A robot's wheel sits on a hub that a gearmotor turns. The hub runs in two ball bearings, and this part holds them, so that the gearbox carries no wheel load.

All distances run outward along the axle from the gearbox's face.
- Gearbox: 37 mm body; boss 12 mm in diameter, 6 long; six M3 threads on a 31 mm circle.
- A sheet bracket, 2 mm thick, lies between gearbox and housing. The screws, with heads 5.5 mm across, pass through both.
- Bearings: a 6800 (10 x 19 x 5) from 8 to 13 and a 6801 (12 x 21 x 5) from 23.5 to 28.5. The 6801 must be held both ways.
- The hub's flange turns from 31 mm outward.
- Loads: 140 N upward on the tyre, at 28 mm, together with 20 N sideways at its foot, 90 mm from the axle.
- 4,000 a year, two per robot.

The worst bearing load comes from both forces together. The outer bearing sees 140 x 17.5 / 15.5 = 158 N, plus 20 x 90 / 15.5 = 116 N: 274 N against a static rating of about 1 kN. What matters is that the two seats line up with each other and with the gearbox.

Everything important is round, so the housing is turned from 6061 bar. The bores get smaller from the wheel's end inward, 21, 19, then 12.05 for the gearbox's boss, so one set-up cuts both seats and the pilot on one axis. The seats are 0.01 mm under the bearings' size, for a light press.

Each bearing rests on a shoulder. A groove, 21.8 mm across and 0.65 wide, takes a spiral ring that shuts the 6801 in; 1.6 mm of wall remains round it.

The tube is 25 mm outside, which just clears the screw heads. The flange is 40 mm across and 3 thick, and the tube ends at 30.5, half a millimetre short of the hub.

CAD program (CadQuery, mm):

```python
"""Wheel bearing housing. Holds a 6801 under the tyre and a 6800 behind it, so that the gearbox only turns the hub; the gearbox's boss centres it. A shoulder and a ring shut the 6801 in."""

import cadquery as cq

STEEL = 2
MOTOR_PCD = 31
BEARINGS = {"6800": (10, 19, 5, 12.9), "6801": (12, 21, 5, 14.9), "6805": (25, 37, 7, 28.8), "626": (6, 19, 6, 10.2)}  # bore, outside, width, inner ring
HUB_BEARING_Z = 8
WHEEL_BEARING_Z = 23.5
WHEEL_SEAT_GRIP = 0.01
HOUSING_D, HOUSING_TUBE_D, HOUSING_PILOT_D, HOUSING_FLANGE, HOUSING_END = 40, 25, 12.05, 5, 30.5
RING_GROOVE_D = 21.8
RING_GROOVE_W = 0.65
HUB_SHOULDER = WHEEL_BEARING_Z + BEARINGS["6801"][2]


def turned(profile):
    """A profile of (radius, height) turned about the Z axis."""
    return cq.Workplane("XZ").polyline(profile).close().revolve(360, (0, 0, 0), (0, 1, 0))


HUB_STEP = HUB_BEARING_Z + BEARINGS["6800"][2] + 0.5
NEAR_SEAT_R, FAR_SEAT_R = ((BEARINGS[name][1] - WHEEL_SEAT_GRIP) / 2 for name in ("6800", "6801"))
HOUSING_OUTSIDE = [(HOUSING_TUBE_D / 2 - 0.3, HOUSING_END), (HOUSING_TUBE_D / 2, HOUSING_END - 0.3), (HOUSING_TUBE_D / 2, HOUSING_FLANGE), (HOUSING_D / 2 - 0.3, HOUSING_FLANGE), (HOUSING_D / 2, HOUSING_FLANGE - 0.3)]
HOUSING_INSIDE = [(FAR_SEAT_R + 0.4, HOUSING_END), (FAR_SEAT_R, HOUSING_END - 0.4), (FAR_SEAT_R, WHEEL_BEARING_Z), (9.7, WHEEL_BEARING_Z), (9.7, HUB_STEP + 0.5), (NEAR_SEAT_R, HUB_STEP - 0.3),
                  (NEAR_SEAT_R, HUB_BEARING_Z), (8.7, HUB_BEARING_Z), (8.7, HOUSING_FLANGE), (HOUSING_PILOT_D / 2, HOUSING_FLANGE)]
HOUSING_LEAD = 0.4

pilot = HOUSING_PILOT_D / 2
housing = turned([*HOUSING_OUTSIDE, (HOUSING_D / 2, STEEL), (pilot + HOUSING_LEAD, STEEL), (pilot, STEEL + HOUSING_LEAD), *HOUSING_INSIDE[::-1]])
ring_groove = cq.Workplane("XY", origin=(0, 0, HUB_SHOULDER)).circle(RING_GROOVE_D / 2).extrude(RING_GROOVE_W)
screw_holes = cq.Workplane("XY").polarArray(MOTOR_PCD / 2, 0, 360, 6).circle(1.7).extrude(6)

result = housing.cut(ring_groove).cut(screw_holes)
```
